Needed: a layer between a quadcopter's flat roof plate and the battery strapped onto it, so that the battery neither slides nor rests on screw heads.

Measured from the middle of the body, y rearward:

- The roof is 36 mm wide. In its middle, a round notch in the front edge reaches back to y = -60.5, and a slot 10 mm wide in the rear edge reaches forward to y = 75.5. Screw heads, 5.7 mm across and 1.65 mm high, stand on it at (±13.4, ±29.5), (±13.2, -66.5) and (±11.7, 83) mm.
- All screws must come out with the layer in place.
- The roof has four six-sided windows, 20 mm wide, which stay open. Their pointed ends are 6.5 mm deep, and all corners are rounded by 5 mm. Before rounding, three are 22.5 mm long, centred at y = -44.5, -15 and 14.5. The fourth is 31 mm long, centred at y = 51.
- The battery presses with up to 60 N.
- Temperature -10 to 40 °C, dry. Yearly number 3,000.

Grip and a little give call for rubber. The shape is flat with many cut-outs, so one stroke of a steel-rule die in self-adhesive sheet makes the whole piece.

The screw heads set the thickness. At 2 mm the pad stands 0.35 mm above them, so the battery lies on rubber only.

It covers the full 36 mm width and runs from y = -59.5 to 75. That stops 4 to 5 mm short of the end screws' heads, 1 mm short of the roof's front notch and 0.5 mm short of its rear slot. The four middle screws fall inside the pad. Round holes for them would leave a strip only 1 mm wide at the edge, which would tear, so each is a 7.2 mm notch open to the side. It leaves 0.75 mm round the head and free access for a key. The notches slant by 22 degrees.

The windows repeat those of the roof. Outer corners are rounded by 0.8 mm.

The model, in CadQuery:

```python
"""Battery pad."""

import math

import cadquery as cq

MID_POST = (13.4, 29.5)
BODY_W = 36
WINDOW_W, WINDOW_POINT, WINDOW_R = 20, 6.5, 5
WINDOWS = [(-44.5, 22.5), (-15, 22.5), (14.5, 22.5), (51, 31)]  # y, length between the points
PAD_T = 2
PAD_FRONT, PAD_REAR = -59.5, 75
PAD_NOTCH_W, PAD_NOTCH_ANGLE, PAD_CORNER_R = 7.2, 22, 0.8


def mirrored_in_x(half):
    return half + [(-x, y) for x, y in reversed(half)]


def window_corners(y, length):
    side = length / 2 - WINDOW_POINT
    corners = [(0, -length / 2), (WINDOW_W / 2, -side), (WINDOW_W / 2, side), (0, length / 2), (-WINDOW_W / 2, side), (-WINDOW_W / 2, -side)]
    return [(a, y + b) for a, b in corners]


def pad_corners():
    """The pad's outline, with a slanted notch round each middle screw."""
    edge, r = BODY_W / 2, PAD_NOTCH_W / 2
    angle = math.radians(PAD_NOTCH_ANGLE)
    out = cq.Vector(math.cos(angle), -math.sin(angle))
    across = cq.Vector(math.sin(angle), math.cos(angle))
    half = [(edge, PAD_FRONT)]
    for y in (-MID_POST[1], MID_POST[1]):
        low, high = (cq.Vector(MID_POST[0], y) - out * r + across * (side * r) for side in (-1, 1))
        mouths = [(edge, p.y + (edge - p.x) * out.y / out.x) for p in (low, high)]
        half += [mouths[0], (low.x, low.y), (high.x, high.y), mouths[1]]
    return mirrored_in_x(half + [(edge, PAD_REAR)])


def on_side(edge):
    return abs(edge.Center().x) > BODY_W / 2 - 0.01


pad = cq.Workplane("XY").polyline(pad_corners()).close().extrude(PAD_T)
pad = pad.edges("|Z").filter(lambda e: not on_side(e)).fillet(PAD_NOTCH_W / 2 - 0.2)
pad = pad.edges("|Z").filter(on_side).fillet(PAD_CORNER_R)

for window in WINDOWS:
    pad = pad.cut(
        cq.Workplane("XY")
        .polyline(window_corners(*window))
        .close()
        .extrude(PAD_T)
        .edges("|Z")
        .fillet(WINDOW_R)
    )

result = pad
```
